This cover closes the place where a motor's 6.2 mm power lead enters the housing, and anchors the lead against a 60 N pull, push and twist, under water jets. From its centre on the housing's flat side, with x toward the flange: M2.5 threads lie at (11.8, ±10), (-11.8, 10) and (-11.8, -6.3), a housing joint crosses at x = -8.6, an earth screw 4.1 mm high stands at (0.2, -9), and the lead's axis is at y = 1.5, 4.2 mm up, with an 8 mm hexagon ferrule, flat side up, from x = 7.7 to 11.2. The lead's wires go into the housing through a window centred at (-3.2, 0), 4 mm along x and 8 mm across. A 1 mm gasket to be squeezed by a fifth lies beneath, with a collar of 4.2 mm radius from x = 12.3; a second lead, 5.6 mm thick, passes at 45 degrees through (-14.7, -15.7), height is limited to 15 mm, and 60,000 are needed a year.

The second lead decides the outline. A plain rectangle of 29.4 x 28 mm would put its corner 1.2 mm from that lead's axis, inside the jacket, so the corner is cut off and the lead clears by nearly 2 mm.

The ferrule sits in a hexagonal pocket between walls 1.1 and 1 mm thick. Some 12 mm² of wall takes the 60 N, about 5 MPa. Beyond it a notch squeezes the gasket's collar by 0.15 mm a side.

Inside, a cross wall at x = -5.9 to -7.5 presses the gasket ahead of the housing joint, so a leak there can't reach the wires. The room in front of it holds the cores and the earth screw under a 1.8 mm roof. The whole cover is 10 mm high.

Four stops, 0.8 mm high, set the gasket's squeeze, and the screw heads sit in corner recesses at 6.8 mm. It is moulded in flame-retardant PBT-GF30, with everything inside opening downward for one core. Left solid, the end round the ferrule and the screw corners would be lumps over 5 mm thick against 1.8 mm walls, and would sink and hold voids, also where they press the gasket. So they are cored from the top down to a 1.8 mm floor, which leaves the gasket's face whole. A hood stays over the ferrule and the collar, with walls of 1.7 to 2.4 mm, and a sleeve 5.2 mm across stays round each screw hole, up to 6.8 mm, to carry the screw's head. The sleeve at (11.8, 10) stands too near the lead for a core between them and joins the hood; there the plastic is thickest, at a little over 3 mm.

The part in build123d (millimetres):

```python
"""Outlet cover."""

import math
from build123d import *

MOULD_DRAFT = 0.6
CLEAR = {2: 2.2, 2.5: 2.9, 3: 3.4, 4: 4.5}
STANDING = (Align.CENTER, Align.CENTER, Align.MIN)
OUTLET_L, OUTLET_W, OUTLET_H, OUTLET_R, OUTLET_CUT = 29.4, 28, 10, 2.5, (6.3, 4.6)
OUTLET_DRAFT, OUTLET_WALL, OUTLET_SEAT, OUTLET_RECESS_R = 2, 1.8, 6.8, 3
OUTLET_CROWN_R, OUTLET_EDGE_R = 3, 1.2
OUTLET_SCREWS = [(11.8, 10), (11.8, -10), (-11.8, 10), (-11.8, -6.3)]
OUTLET_GAP = 0.8
OUTLET_FLOOR, OUTLET_CORE_R, OUTLET_SLEEVE_R, OUTLET_HOOD_R = 2.6, 3.8, 2.6, 6.3  # hollows from the top: their floor, their reach from a rear screw, and what stays round each screw and the lead
LEAD_Y, LEAD_Z, COLLAR_R, COLLAR_SPAN = 1.5, 4.2, 4.2, (12.3, 17.7)
DAM_X, OUTLET_STOP_R = -5.8, 2.2  # a wall keeps the seal ahead of the frame's joint
POWER_D = 6.2
POWER_FERRULE = (8, 7.7, 3.5)
FERRULE_PLAY, ANCHOR_T = 0.1, 1.1
JACKET_END = (POWER_FERRULE[1] - FERRULE_PLAY - ANCHOR_T, LEAD_Y, LEAD_Z)  # in the outlet


def tan(degrees):
    return math.tan(math.radians(degrees))


def polar(r, degrees):
    return r * math.cos(math.radians(degrees)), r * math.sin(math.radians(degrees))


def outline_of(points):
    """A flat outline through (x, y) or (x, y, corner radius)."""
    with BuildSketch() as outline:
        Polygon(*[p[:2] for p in points], align=None)
        for x, y, r in (p for p in points if len(p) == 3):
            fillet(outline.vertices().sort_by_distance((x, y, 0))[0], r)
    face = outline.face()
    return face if face.normal_at().Z > 0 else -face


def collar(r, start, end, lead):
    """The rubber round a lead, and its notch in a cover; lead is the place of the jacket's end."""
    _, y, z = lead
    with BuildPart() as arch:
        extrude(Plane.YZ.offset(start) * outline_of([(y - r - 0.2, 0), (y + r + 0.2, 0), (y + r - 0.1, z + r, r - 0.3), (y - r + 0.1, z + r, r - 0.3)]), end - start)
    return arch.part


def ferrule_pocket(ferrule, lead, turn):
    """Fits the ferrule's upper half, and is open toward the seat; turn is the angle of the hexagon's first corner."""
    (across, start, long), (_, y, z) = ferrule, lead
    roof = [polar((across + FERRULE_PLAY) / math.sqrt(3), a) for a in range(turn, 181 - turn, 60)]
    foot = roof[0][0] + (z + roof[0][1]) * tan(MOULD_DRAFT)
    with BuildPart() as pocket:
        with BuildSketch():
            with Locations((start + long / 2, y)):
                Rectangle(long + 2 * FERRULE_PLAY, 2 * across)
        extrude(amount=z + across, taper=MOULD_DRAFT)
        extrude(Plane.YZ * Pos(y, z) * outline_of([(foot, -z), *roof, (-foot, -z)]), start + 2 * long, mode=Mode.INTERSECT)
    return pocket.part


def outlet_outline(inset=0.0):
    """One corner is cut off for the encoder lead."""
    x, y, r = OUTLET_L / 2 - inset, OUTLET_W / 2 - inset, max(OUTLET_R - inset, 0.8)
    return outline_of([(x, y, r), (-x, y, r), (-x, OUTLET_CUT[1] - y - 0.5 * inset, r), (OUTLET_CUT[0] - x - 0.6 * inset, -y, r), (x, -y, r)])


def outlet_end_core():
    """Hollows the lead's end from the top, on both sides of a hood over the ferrule and the collar."""
    with BuildPart() as core:
        with BuildSketch(Plane.XY.offset(OUTLET_FLOOR)):
            with Locations((JACKET_END[0] + OUTLET_WALL - 0.2, 0)):
                Rectangle(OUTLET_L, 2 * OUTLET_W, align=(Align.MIN, Align.CENTER))
        extrude(amount=OUTLET_H, taper=-1)
        add(collar(OUTLET_HOOD_R, 0, 2 * OUTLET_L, JACKET_END), mode=Mode.SUBTRACT)
    return core.part


def outlet_outside():
    with BuildPart() as outside:
        extrude(Plane.XY.offset(OUTLET_GAP) * outlet_outline(), OUTLET_H, taper=OUTLET_DRAFT)
        for plane, half, r in ((Plane.YZ, OUTLET_W / 2, OUTLET_CROWN_R), (Plane.XZ, OUTLET_L / 2, OUTLET_EDGE_R)):  # rounded top edges
            high = OUTLET_H + (0.05 if plane == Plane.XZ else 0)
            extrude(plane * outline_of([(half + 0.1, 0), (half - 0.1, high, r), (0.1 - half, high, r), (-half - 0.1, 0)]), OUTLET_L, both=True, mode=Mode.INTERSECT)
        for x, y in OUTLET_SCREWS:  # a recess for each screw's head, open to the corner; the rear ones are wider, and go down to the floor
            sx, sy = math.copysign(1, x), math.copysign(1, y)
            r, floor = (OUTLET_RECESS_R, OUTLET_SEAT) if x > 0 else (OUTLET_CORE_R, OUTLET_FLOOR)
            corner = [(x - sx * r, y - sy * r, r), (x + sx * 10, y - sy * r), (x + sx * 10, y + sy * 10), (x - sx * r, y + sy * 10)]
            extrude(Plane.XY.offset(floor) * outline_of(corner), OUTLET_H, taper=-1, mode=Mode.SUBTRACT)
        add(outlet_end_core(), mode=Mode.SUBTRACT)
        (x, y), *others = OUTLET_SCREWS
        with BuildSketch(Plane.XY.offset(OUTLET_SEAT)):  # a sleeve under each screw's head; the first is close to the hood, and joins it
            with Locations((x, y - 2)):
                SlotCenterToCenter(4, 2 * OUTLET_SLEEVE_R, rotation=90)
            with Locations(*others):
                Circle(OUTLET_SLEEVE_R)
        extrude(amount=OUTLET_GAP + 1 - OUTLET_SEAT, taper=-1)
        with Locations(*OUTLET_SCREWS):
            Cylinder(OUTLET_STOP_R, OUTLET_GAP, align=STANDING)
    return outside.part


def outlet_room():
    """Room for the cores and the earth's screw, the ferrule's pocket, the collar's notch and the screw holes."""
    with BuildPart() as room:
        extrude(Plane.XY.offset(OUTLET_GAP) * outlet_outline(OUTLET_WALL), OUTLET_H - OUTLET_GAP - OUTLET_WALL, taper=OUTLET_DRAFT)
        fillet(room.faces().sort_by(Axis.Z)[-1].edges(), 0.4)
        for x, y in OUTLET_SCREWS[2:]:  # walls round the rear hollows
            sx, sy, r = math.copysign(1, x), math.copysign(1, y), OUTLET_CORE_R + OUTLET_WALL
            corner = [(x - sx * r, y - sy * r, r), (x + sx * 10, y - sy * r), (x + sx * 10, y + sy * 10), (x - sx * r, y + sy * 10)]
            extrude(outline_of(corner), OUTLET_H, taper=-1, mode=Mode.SUBTRACT)
        for x, thick in ((DAM_X - OUTLET_WALL + 0.1, OUTLET_WALL - 0.2), (JACKET_END[0], OUTLET_L / 2)):  # dam, and the walls round the ferrule
            with BuildSketch():
                with Locations((x, 0)):
                    Rectangle(thick, OUTLET_W, align=(Align.MIN, Align.CENTER))
            extrude(amount=OUTLET_H, taper=-MOULD_DRAFT, mode=Mode.SUBTRACT)
        add(collar(POWER_D / 2, JACKET_END[0] - 1, COLLAR_SPAN[0], JACKET_END))
        add(ferrule_pocket(POWER_FERRULE, JACKET_END, 0))
        add(collar(COLLAR_R - 0.15, *COLLAR_SPAN, JACKET_END))
        with BuildSketch():
            with Locations(*OUTLET_SCREWS):
                Circle(CLEAR[2.5] / 2)
        extrude(amount=OUTLET_SEAT, taper=1)
    return room.part


with BuildPart() as cover:
    add(outlet_outside())
    add(outlet_room(), mode=Mode.SUBTRACT)

result = cover.part
```
